- Insulates the coils from one end of a motor's steel core. The same piece serves both ends: 2,000 a year.
- Datum: the core's end face, z = 0; radii from the axis, angles from a tooth's middle; mm.
- Core: 18 teeth, 3.4 wide, tips 5.3 wide; slots from radius 22.2 to 31.2. Three holes, 1.1 diameter, at radius 31.9, at 0°, 100° and 260°.
- Slot paper beside the teeth stands 0.4 proud.
- Coils: 0.67 wire, wound tight between radius 22.45 and 30.95, building up 1.2 mm at the inside and 2.5 at the outside.
- Rotor: 41.2 diameter, turning.
- Housing: bore 65.6 at one end, 66 at the other.
- At one end a circuit board, 63.4 in outside diameter and 1.0 thick, lies at z 3.5. It is piloted by 2.1 holes at radius 21.7, at the same three angles.
- Winding about 100 °C, then varnished.

Tight wire and 100 °C call for a stiff, heat-resistant plastic: PA6 with 30 % glass, V0, moulded in a two-plate mould parted on the face that lies on the core.

Each tooth gets a cap 0.9 mm thick with edges rounded to 0.5 mm, so that the wire bends without a sharp corner. The cap is 3.3 mm wide, just inside the tooth, and sits between the ends of the slot papers.

At the inner end a cheek, 1 mm thick and 3.5 mm high, keeps the coil out of the air gap. It starts at radius 21.2, 0.6 mm clear of the rotor. An outer wall of the same height holds the coils away from the housing. Together the cheeks and the wall carry the board above the copper.

Three tapered pegs, 1.2 mm long, enter the core. Three tabs on the cheeks, 1.8 mm wide, pilot the board. Their uneven spacing allows one angle only. It is symmetric about 0°, so the same piece fits both ends of the core, but the tabs don't stop a board laid upside down: its print must mark the face that lies on the cheeks.

CAD program (FreeCAD, mm):

```python
"""Slot insulator. An end cap: lies on the stack at z = 0, between the ends of the slot liners."""

import FreeCAD as App
import Part
from FreeCAD import Vector
import math

SLOTS = 18
TOOTH_W = 3.4
TIP_W = 5.3
ROOT_X = 31.2
PEG_X = 31.9
PEG_D = 1
PEG_L = 1.2
PEG_ANGLES = (0, 100, 260)
CAP_T, CAP_PLAY, TURN_R, INSULATOR_D, WALL_BORE = 0.9, 0.05, 0.5, 65, 63.1
CHEEK_X = 21.7
CHEEK_T = 1
CHEEK_H = 3.5
TAB_W = 1.8
TAB_H = 1.3
DRAFT, SHUT_DRAFT = 0.6, 3.5  # the side wall leans by the draft

ORIGIN, AXIS = Vector(0, 0, 0), Vector(0, 0, 1)


def polar(r, angle):
    return r * math.cos(math.radians(angle)), r * math.sin(math.radians(angle))


def lean(height, angle=DRAFT):
    return height * math.tan(math.radians(angle))


def slot_polygon(apothem, z):
    """A closed wire with one flat per slot, the first one square to +x."""
    step = 360 / SLOTS
    radius = apothem / math.cos(math.radians(step / 2))
    points = [Vector(*polar(radius, (i + 0.5) * step), z) for i in range(SLOTS)]
    return Part.makePolygon(points + points[:1])


def drafted_block(length, width, height, z=0):
    """A block centred on CHEEK_X, standing on z, with all four sides leaning inwards."""
    x, y, d = length / 2, width / 2, lean(height)
    # a wedge narrows along its y axis, so it is stood up
    block = Part.makeWedge(-x, 0, -y, -y + d, -x + d, x, height, y, y - d, x - d)
    block.Placement = App.Placement(Vector(CHEEK_X, 0, z), App.Rotation(Vector(1, 0, 0), 90))
    return block


half, back = TOOTH_W / 2 - CAP_PLAY, ROOT_X + CAP_PLAY
wall_room = Part.makeLoft(
    [slot_polygon(back, 0), slot_polygon(back + lean(CHEEK_H), CHEEK_H)], True, True
)
wall_room = wall_room.common(
    Part.makeCone(WALL_BORE / 2, WALL_BORE / 2 + lean(CHEEK_H), CHEEK_H)
)

flat, side = half - TURN_R, CAP_T - TURN_R
turn = TURN_R * math.sin(math.radians(45))
p1 = Vector(CHEEK_X, -half, 0)
p2 = Vector(CHEEK_X, half, 0)
p3 = Vector(CHEEK_X, half, side)
p4 = Vector(CHEEK_X, flat, CAP_T)
p5 = Vector(CHEEK_X, -flat, CAP_T)
p6 = Vector(CHEEK_X, -half, side)
profile = Part.Wire([
    Part.LineSegment(p1, p2).toShape(),
    Part.LineSegment(p2, p3).toShape(),
    Part.Arc(p3, Vector(CHEEK_X, flat + turn, side + turn), p4).toShape(),
    Part.LineSegment(p4, p5).toShape(),
    Part.Arc(p5, Vector(CHEEK_X, -flat - turn, side + turn), p6).toShape(),
    Part.LineSegment(p6, p1).toShape(),
])
tooth = Part.Face(profile).extrude(Vector(PEG_X - CHEEK_X, 0, 0))
# the cheek keeps the coil off the air gap
tooth = tooth.fuse(drafted_block(CHEEK_T, TIP_W, CHEEK_H)).removeSplitter()

part = Part.makeCone(INSULATOR_D / 2, INSULATOR_D / 2 - lean(CHEEK_H), CHEEK_H)
part = part.cut(wall_room)
teeth = [tooth.rotated(ORIGIN, AXIS, i * 360 / SLOTS) for i in range(SLOTS)]
pegs = [
    Part.makeCone(
        PEG_D / 2 - lean(PEG_L, SHUT_DRAFT), PEG_D / 2, PEG_L, Vector(*polar(PEG_X, a), -PEG_L)
    )
    for a in PEG_ANGLES
]
# three tabs pilot the ring board
tab = drafted_block(CHEEK_T - 2 * lean(CHEEK_H), TAB_W, TAB_H, CHEEK_H)
tabs = [tab.rotated(ORIGIN, AXIS, a) for a in PEG_ANGLES]

result = part.multiFuse(teeth + pegs + tabs).removeSplitter()
Part.show(result)
```
